- Keeps dust and splashes out under a round snap-in cover on a robot arm, to IP54.
- It lies in a ring-shaped space: 73.6 mm across at the cover's spigot, 79.4 mm at the inside of its rim, and 1.4 mm high once the cover is shut.
- The housing's opening, level with the seat, is 74 mm across.
- Only four thin plastic catches hold the cover down, so the seal must push back gently.
- -20 to 45 °C. The cover comes off for service.
- 800 a year.

Four plastic catches can't press down a hard seal, so this one is soft closed-cell foam. It closes against splashes without soaking them up.

The sheet is 2 mm thick and the shut space 1.4, which squeezes it by 0.6 mm, or 30%. The ring is 74 mm inside, so it doesn't hang into the opening, and 79 mm outside. That leaves 0.2 mm to the spigot and to the rim, enough to drop it in without stretching.

A plain flat ring needs no mould. A laser cuts it from sheet.

CAD program (build123d, mm):

```python
"""Large cover gasket. Closed-cell foam"""

import math
from types import SimpleNamespace as Sizes
from build123d import *

LINKS = {
    1: Sizes(radius=53, wall=4, seat=8, rim=10, face=-14, dome=77, crown=25, blend=(-12, 89, 55),
             rows=[(143, -53, 53, 53), (128, -53, 53, 53), (113, -49, 54, 49), (98, -38, 56, 42), (84, -20, 61, 35), (70, -9, 69, 33)]),
    2: Sizes(radius=53, wall=4, seat=8, rim=10, face=25, dome=82, crown=25, blend=(27, 95, 57),
             rows=[(228, -53, 53, 53), (200, -53, 54, 53), (160, -54, 60, 52), (130, -51, 68, 48), (112, -40, 74, 44), (96, -14, 79, 40), (82, 10, 83, 37), (68, 24, 87, 36)]),
    3: Sizes(radius=53, wall=3.3, seat=4, rim=8, face=-12, dome=78, crown=25, blend=(-10, 90, 53),
             rows=[(155, -53, 53, 53), (135, -53, 53, 53), (116, -52, 53, 51), (101, -42, 56, 43), (86, -20, 61, 33), (70, -7, 68, 30)]),
    4: Sizes(radius=53, wall=3.2, seat=0, rim=10, face=23, dome=79, crown=25, blend=(25, 92, 52),
             rows=[(212, -43, 43, 43), (190, -43, 44, 43), (150, -44, 51, 44), (120, -44, 61, 44), (103, -35, 68, 41), (88, -10, 76, 35), (77, 12, 80, 31), (66, 23, 85, 31)]),
    5: Sizes(radius=43, wall=3.2, seat=0, rim=8, face=-8, dome=80, crown=20, blend=(-6, 87, 52),
             rows=[(144, -43, 43, 43), (122, -43, 43, 43), (102, -42, 45, 41), (87, -30, 49, 34), (73, -10, 56, 26), (59, -2, 64, 24)]),
    6: Sizes(radius=43, wall=3.2, seat=3, rim=8, face=18, dome=61, crown=20, blend=(20, 71, 55),
             rows=[(180, -43, 43, 43), (155, -43, 43, 43), (120, -44, 45, 43), (98, -42, 50, 41), (83, -26, 56, 36), (71, 1, 61, 31), (58, 17, 65, 29)]),
}
SEAM_ANGLE = 38
COVER_LAND = 4.5
FOAM = 2
FOAM_WIDTH = 2.5


def polar(radius, angle):
    return radius * math.cos(math.radians(angle)), radius * math.sin(math.radians(angle))


def make_ring(bore, outside, width, z=0, edge=0):
    """A bearing ring, seal, spacer or washer, by its diameters; edge chamfers its rim or, if negative, its bore."""
    with BuildPart() as ring:
        with BuildSketch(Plane.XY.offset(z)):
            Circle(outside / 2)
            Circle(bore / 2, mode=Mode.SUBTRACT)
        extrude(amount=width)
        if edge:
            chamfer([e for e in ring.edges().filter_by(GeomType.CIRCLE) if e.radius == (bore if edge < 0 else outside) / 2], abs(edge))
    return ring.part


def seam(k):
    """Radius and y of the seam round a dome cover, and the radius of the hole under it."""
    radius, rise = polar(k.radius, SEAM_ANGLE)[0], polar(k.crown, SEAM_ANGLE)[1]
    return radius, k.dome + rise, round(radius - COVER_LAND)


n = 1

hole = seam(LINKS[n])[2]

result = make_ring(2 * hole, 2 * (hole + FOAM_WIDTH), FOAM)
```
